The rotor of a drone motor hangs on this shaft, which turns at up to 4,000 rpm and holds down 225 N of lift. Measure downward from the top face of the aluminium bell that it is pressed into. The bell's 11.97 mm bore is 9 mm deep. Below it come a bearing, a 12 mm spacer and a second bearing, both 12 mm in bore and 8 mm wide, so the lower inner ring ends at 37 mm. A washer under that ring, held by an M5 × 12 screw from below, must clamp the whole stack. On top of the bell lies a propeller plate 4 mm thick with a 16 mm bore, which the shaft must centre. Torque goes from bell to plate directly. The motor is open to rain, and 3,600 shafts are needed a year.

The shaft locates two bearings and the propeller and keeps the rotor from lifting off. It is turned in 420 stainless, which resists rain and can be hardened, here to 50 HRC. Then the journal and head are ground.

The head lies on the bell, so lift pushes the bell against it and no press fit is relied on. It is 15.94 mm across, a close fit in the plate's 16 mm bore, and 3 mm high, so it stays below the plate's top.

The journal is 12 mm, 0.03 mm tight in the bell. A 1.3 mm relief under the head lets the grinding wheel run out.

The lower end stops at 36.7 mm, 0.3 mm inside the bearing. The washer therefore bears on the ring and not on the shaft. The M5 thread is 12 mm deep; 225 N on the screw's 14 mm² stress area is only 16 MPa on top of its preload.

The model, in FreeCAD:

```python
"""Shaft. Z runs upward, and the bell's top face lies at z = 51."""

import math
import FreeCAD as App
import Part
from FreeCAD import Vector

DRILL_CONE = 31                                # the slope of a 118 degree point
BEARING = (12, 28, 8)                          # 6001
BELL_TOP = 51
SHAFT_HEAD = (16, 3)
SHAFT_END = 14.3
SHAFT_THREAD = 12                              # depth of its M5
SHAFT_RELIEF = 1.3                             # where the grinding wheel runs out


def lean(height, angle):
    return height * math.tan(math.radians(angle))


def turned(profile):
    """A solid of revolution: (radius, z) points about Z."""
    points = [Vector(x, 0, z) for x, z in profile]
    face = Part.Face(Part.makePolygon(points + points[:1]))
    return face.revolve(Vector(0, 0, 0), Vector(0, 0, 1), 360)


r, (head, t) = BEARING[0] / 2, SHAFT_HEAD
shaft = turned([(0, BELL_TOP + t), (head / 2 - 0.53, BELL_TOP + t), (head / 2 - 0.03, BELL_TOP + t - 0.5), (head / 2 - 0.03, BELL_TOP),
                (r - 0.3, BELL_TOP), (r - 0.3, BELL_TOP - SHAFT_RELIEF), (r, BELL_TOP - SHAFT_RELIEF),
                (r, SHAFT_END + 0.6), (r - 0.6, SHAFT_END), (2.5, SHAFT_END), (2.5, SHAFT_END + SHAFT_THREAD), (2.1, SHAFT_END + SHAFT_THREAD),
                (2.1, SHAFT_END + SHAFT_THREAD + 3), (0, SHAFT_END + SHAFT_THREAD + 3 + lean(2.1, DRILL_CONE))])

result = shaft
Part.show(result)
```
